An XYZ stage carries its vertical slide on an angle bracket; this is the bracket's horizontal plate. Datum: centre of the carriage below, on its top face, with z up.

Below:
- carriage 65 mm square, M6 threads on a 50 mm square; the threads are blind, so vented M6 x 8 button screws, heads 10.5 mm across, should enter 6 mm.

Above:
- upright plate, 65 mm wide, standing from y = 32.5 to 40.5, with M3 threads in its lower edge at x = -19, 0 and 19, y = 36.5;
- rib, 7.5 mm thick, on the centre line, with M3 threads at y = 17.5 and -0.5;
- M3 x 10 cap screws, vented as these threads are blind too, to enter 5.5 mm.

The payload, 20 N, hangs 50 mm in front of the upright. The carriage must seat flat, with no air trapped in high vacuum. Keep it light. 200 a year.

The plate joins faces that must be square, so I mill it from 6061-T6 plate. It measures 65 x 73 x 8 mm: the carriage's width, plus the 8 mm on which the upright stands.

The screws settle the 8 mm. M3 heads come from below and are sunk 3.5 mm, so that the carriage seats flat; the 4.5 mm left over lets a 10 mm screw enter 5.5 mm. The M6 heads sit in 11 mm counterbores over a 2 mm floor, which gives the 6 mm of thread asked for.

The three upright screws lie beyond the carriage's edge and are open to the chamber. The two rib screws are covered by the carriage. A groove 2 mm wide and 0.5 mm deep therefore links their counterbores to the open middle one, so that the air can leave.

There are also eight spare holes: four plain 7 mm ones, and four for M4 heads on a 34 mm square.

CAD program (CadQuery, mm):

```python
"""Bracket foot."""

import cadquery as cq

CLEAR = {1.6: 1.8, 2.5: 2.9, 3: 3.4, 4: 4.5, 6: 6.5}
SIDE = 65
CORNER = 1
EDGE = 0.4
HALF = SIDE / 2
GRID, BOLT_BORE, BOLT_SEAT = 25, 11, 2  # metric optical table: M6 at 25
LEG_T = 8
SPARE_D, SPARE_SQUARE, SPARE_BORE, SPARE_SINK = 7, 34, 8, 5
LEG_SCREW_X = (-19, 0, 19)
RIB_SCREWS = (15, 33)
JOINT_BORE = 6
JOINT_SINK = 3.5
VENT_W, VENT_T = 2, 0.5

FOOT_JOINTS = [(x, HALF + LEG_T / 2) for x in LEG_SCREW_X] + [(0, HALF - d) for d in RIB_SCREWS]
FOOT_VENT = (HALF - RIB_SCREWS[1], HALF + LEG_T / 2)


def spare_holes(part):
    return (
        part.faces(">Z").workplane(origin=(0, 0, 0))
        .rarray(GRID, 2 * GRID, 2, 2)
        .hole(SPARE_D)
        .faces(">Z").workplane(origin=(0, 0, 0))
        .rarray(SPARE_SQUARE, SPARE_SQUARE, 2, 2)
        .cboreHole(CLEAR[4], SPARE_BORE, SPARE_SINK)
    )


def vent_groove(part, start, end):
    """Leads the air from the rib screws' covered counterbores to the open."""
    return (
        part.copyWorkplane(cq.Workplane("XY"))
        .pushPoints([(0, (start + end) / 2)])
        .rect(VENT_W, abs(end - start))
        .cutBlind(VENT_T)
    )


foot = (
    cq.Workplane("XY", origin=(0, LEG_T / 2, 0))
    .box(SIDE, SIDE + LEG_T, LEG_T, centered=(True, True, False))
    .edges("|Z").fillet(CORNER)
    .faces("<Z or >Z").edges().chamfer(EDGE)
)
foot = spare_holes(foot)
foot = (
    foot.faces(">Z").workplane(origin=(0, 0, 0))
    .rarray(2 * GRID, 2 * GRID, 2, 2)
    .cboreHole(CLEAR[6], BOLT_BORE, LEG_T - BOLT_SEAT)
)
foot = (
    foot.copyWorkplane(cq.Workplane("XY"))
    .pushPoints(FOOT_JOINTS).circle(JOINT_BORE / 2).cutBlind(JOINT_SINK)
    .pushPoints(FOOT_JOINTS).circle(CLEAR[3] / 2).cutBlind(LEG_T)
)
foot = vent_groove(foot, *FOOT_VENT)

result = foot
```
